The frame of a wearable toy hand rests on the back of the child's wrist, and that contact needs cushioning.

The frame offers a flat seat facing down, 10.4 mm long and 43 mm across the wrist; take its face as datum. Just ahead of the seat, hard lugs with moving levers between them reach 2 mm below it. The wearer must feel the cushion first, not the lugs. Up to 38 mm below the seat's level is open for the hand, and hands are up to 30 mm thick.

The whole toy weighs about 400 g, and part of that rests here, with some sweat and rubbing. The child fits the piece without glue from a bottle. We need 100,000 a year.

The pad has to stand lower than the lugs, which reach 2 mm below the seat. Foam 3 mm thick puts its face 1 mm below them and leaves 35 mm for a 30 mm hand. If it is pressed by more than a third, the wrist meets the lugs as well; wearing tests must show whether a firmer foam is needed.

It measures 9 × 40 mm, slightly smaller than the seat on every side, so a child can place it a little askew without an edge hanging over. The corners have a radius of 3 mm, because square corners of a stuck pad are the first to peel.

A flat piece like this is die-cut from self-adhesive sheet. It needs no mould, and the child only pulls off the backing and presses it on.

The model, in CadQuery:

```python
"""Wrist pad, as it lies under the seat: X along the hand, Y across the wrist, Z up.

The adhesive face, at Z = 3, meets the seat, which is the brief's datum; the wearer's side is at Z = 0.
"""

import cadquery as cq

PAD_CORNER = 3
SIDE_PAD = 3
WRIST_PAD = (147.5, 156.5, 20, 56)


def flat_pad(length, width):
    return (
        cq.Workplane("XY")
        .box(length, width, SIDE_PAD, centered=False)
        .edges("|Z")
        .fillet(PAD_CORNER)
    )


WRIST_PAD_SIZE = (WRIST_PAD[1] - WRIST_PAD[0], 2 * WRIST_PAD[2])

result = flat_pad(*WRIST_PAD_SIZE)
```
